This frame joins a drone's wing, pod and rear legs. Millimetres: x forward, y from the centreline, z from the ground. Its aft face is at x −213. Inside, the pod wall is 121 half-wide at z 370, keel 277, crown 487, in cubic quarters with handles 0.74 below and 0.62 above.

Wing seats have their top at z 423, with M4 at y ±65 and ±85, z 414; 150 N each seat. Leg sockets centre on y ±69, z 325.5, tilted 29°: M4 at the centre and on a 34 square; 59 N m each, borne by metal plates on both faces, drilled 4.2.

Passing through: 10 × 4 longerons, underside z 418.5, at the walls; keelson tabs 3 thick, y ±68, z 360–384; tray tab 40 × 3, underside z 318; 18 mm rail bushes, y ±40, z 398; 22 mm cable ways, y ±101, z 372. 150 a year.

Everything here is a hole or an edge in one plane, so a flat plate cut by laser does it. I choose 6 mm plywood: light, stiff, and easy to bond to the pod wall.

The legs decide the details. 59 N m on four screws at 24 mm radius is about 610 N each, or 26 MPa on 6 mm of wood, too near crushing. The metal plates must take that, so the frame's holes are 4.5 mm and the screws do not bear on wood. At the wing seats each screw brings 75 N, about 3 MPa, which plywood carries.

The top edge stops at z 422.5, half a millimetre under the seats, so the wing rests on metal. The longeron notches open into that edge. The slots for keelsons and tray are looser than their tabs, 4.4 mm and 4.7 mm for 3 mm. A 44 mm window with round corners lightens the middle.

The model, in FreeCAD:

```python
"""Rear frame, drawn flat: X is the brief's y, Y is its z, and Z runs forward from the aft face at x -213."""

from math import atan2, cos, radians, sin, tan
import FreeCAD as App
import Part
from FreeCAD import Vector

LEFT, RIGHT = SIDES = (1, -1)
UPPER, LOWER = 1, -1
SEAM = 0.08  # adhesive gap to the pod wall
POD_ROWS = [
    (-500, 97, 303, 464), (-400, 110, 289, 479), (-300, 118, 281, 486), (-200, 122, 276, 488),
    (-100, 124, 274, 489), (0, 125, 273, 488), (100, 126, 272, 489), (200, 127, 272, 496),
    (300, 129, 272, 510), (400, 130, 272, 525), (500, 130, 273, 535), (600, 128, 275, 535),
    (700, 122, 280, 524), (800, 110, 290, 502), (880, 93, 303, 475), (945, 70, 320, 445),
    (990, 44, 338, 415), (1012, 22, 354, 392), (1020, 7, 365, 376),
]
POD_WIDEST_Z = 370
POD_FULLNESS = {UPPER: 0.62, LOWER: 0.74}  # 0.55 is an ellipse
POD_DRAFT = 1.5
POD_WALL = 0.8
FRAME_X, FRAME_THICKNESS = -213, 6
LONGERON = (10, 4)
UPPER_LONGERON_Z = 418.5
TAB, TAB_PLAY = 40, 0.2
REAR_KEELSON_Y = 68
KEELSON_TABS_Z = (360, 384)
TRUNK_WAY = (101, 385)
REAR_WAY_Z = 372
RAIL_Y = 40
RAIL_Z = 398
TANK_TRAY_Z = 318
LEG_SPLAY = 29
FOOT_Y = 243
FOOT_D = 23
LEG_LENGTH, SOCKET_LENGTH = 384, 50
SOCKET_SCREWS = [(y, z) for y in (-17, 17) for z in (-17, 17)]
SEAT_Z = 423
BOLT_Y = 75
SEAT, SEAT_SCREW_Y = (18, 30, 18), 10


def patch(us, vs, radius=0):
    """A block through the frame, from edge to edge."""
    box = Part.makeBox(abs(us[1] - us[0]), abs(vs[1] - vs[0]), FRAME_THICKNESS, Vector(min(us), min(vs), 0))
    if radius:
        corners = [e for e in box.Edges if e.BoundBox.ZLength > FRAME_THICKNESS / 2]
        box = box.makeFillet(radius, corners)
    return box


def discs(d, places):
    return [Part.makeCylinder(d / 2, FRAME_THICKNESS, Vector(u, v, 0)) for u, v in places]


def pair(u, v):
    return [(side * u, v) for side in SIDES]


def around(middle, size):
    return middle - size / 2, middle + size / 2


def quarter(half, end):
    """Bezier points (y, z) of a quarter section, from the crown or keel to the widest line."""
    way = UPPER if end > POD_WIDEST_Z else LOWER
    full = POD_FULLNESS[way]
    return [(0, end), (full * half, end - way * full * half * tan(radians(POD_DRAFT))),
            (half, POD_WIDEST_Z + full * (end - POD_WIDEST_Z)), (half, POD_WIDEST_Z)]


def pod_curves(half, keel, crown):
    """Bezier points of the four quarters, from the keel up the left side and down the right."""
    return [[Vector(side * y, z, 0) for y, z in quarter(half, end)][::order] for side, end, order in
            ((LEFT, keel, 1), (LEFT, crown, -1), (RIGHT, crown, 1), (RIGHT, keel, -1))]


def pod_section(half, keel, crown):
    edges = []
    for points in pod_curves(half, keel, crown):
        curve = Part.BezierCurve()
        curve.setPoles(points)
        edges.append(curve.toShape())
    return Part.Wire(edges)


def pod_rows(inset):
    rows = []
    for k, (x, half, keel, crown) in enumerate(POD_ROWS):
        aft, ahead = POD_ROWS[max(k - 1, 0)], POD_ROWS[min(k + 1, len(POD_ROWS) - 1)]
        lean = atan2(aft[1] - ahead[1], ahead[0] - aft[0])
        step = inset * cos(lean)
        rows.append((x - inset * sin(lean), half - step, keel + step, crown - step))
    return rows


def hull(inset=0):
    """The pod as a solid, so far inside its skin."""
    sections = []
    for x, *size in pod_rows(inset):
        section = pod_section(*size)
        # local x, y, z along the pod's y, z, x
        section.Placement = App.Placement(Vector(x, 0, 0), App.Rotation(Vector(1, 1, 1), 120))
        sections.append(section)
    return Part.makeLoft(sections, True, False, False, 8)


POD_INSIDE = hull(POD_WALL)


def pod_size(x):
    """Half width, keel and crown of the pod's inside at a station."""
    points = [v.Point for wire in POD_INSIDE.slice(Vector(1, 0, 0), x) for v in wire.Vertexes]
    heights = [point.z for point in points]
    return max(point.y for point in points), min(heights), max(heights)


def wall_at(x, z):
    """Y of the inside of the pod's left wall."""
    line = Part.makeLine(Vector(x, 0, z), Vector(x, 200, z))
    return max(v.Y for v in POD_INSIDE.common(line).Vertexes)


def frame_outline():
    halves, keels, crowns = zip(pod_size(FRAME_X), pod_size(FRAME_X + FRAME_THICKNESS))
    curves = pod_curves(min(halves) - SEAM, max(keels) + SEAM, min(crowns) - SEAM)
    edges = []
    # one smooth curve for each side
    for first, second in (curves[:2], curves[2:]):
        curve = Part.BSplineCurve()
        curve.buildFromPolesMultsKnots(first + second[1:], (4, 3, 4), (0, 1, 2), False, 3)
        edges.append(curve.toShape())
    return Part.Face(Part.Wire(edges))


def leg_frame(x, side):
    """Z runs up a leg from the middle of its foot."""
    return App.Placement(Vector(x, side * FOOT_Y, FOOT_D / 2), App.Rotation(Vector(1, 0, 0), side * LEG_SPLAY))


LEG_PIN_Z = LEG_LENGTH - SOCKET_LENGTH / 2


def longeron_edge(x):
    """Y of a longeron's outer edge; a fillet of adhesive fills the wedge between it and the wall."""
    z = UPPER_LONGERON_Z
    return min(wall_at(x, z), wall_at(x, z + LONGERON[1])) - SEAM


def tab_slot(z, height):
    return patch(around(0, TAB + TAB_PLAY), around(z + height / 2, height + TAB_PLAY))


def longeron_notches():
    inner = min(longeron_edge(FRAME_X), longeron_edge(FRAME_X + FRAME_THICKNESS)) - LONGERON[0] - TAB_PLAY
    return [patch((side * inner, side * 200), around(UPPER_LONGERON_Z + LONGERON[1] / 2, LONGERON[1] + TAB_PLAY))
            for side in SIDES]


def socket_holes(d=4.5):
    spots = [leg_frame(0, side).multVec(Vector(0, y, LEG_PIN_Z + z))
             for side in SIDES for y, z in (*SOCKET_SCREWS, (0, 0))]
    return discs(d, [(spot.y, spot.z) for spot in spots])


def seat_holes():
    return discs(4.5, [(side * BOLT_Y + y, SEAT_Z - SEAT[2] / 2) for side in SIDES for y in around(0, 2 * SEAT_SCREW_Y)])


def keelson_slots(width):
    return [patch(around(side * REAR_KEELSON_Y, width + TAB_PLAY),
                  (KEELSON_TABS_Z[0] - TAB_PLAY / 2, KEELSON_TABS_Z[1] + TAB_PLAY / 2)) for side in SIDES]


plate = frame_outline().extrude(Vector(0, 0, FRAME_THICKNESS))
result = plate.cut([
    patch((-200, 200), (SEAT_Z - 0.5, 600)),
    *socket_holes(),
    *seat_holes(),
    *longeron_notches(),
    tab_slot(TANK_TRAY_Z, 4.5),
    *discs(18, pair(RAIL_Y, RAIL_Z)),
    *discs(22, pair(TRUNK_WAY[0], REAR_WAY_Z)),
    *keelson_slots(4.2),
    patch((-22, 22), (362, 406), 10),
])
Part.show(result)
```
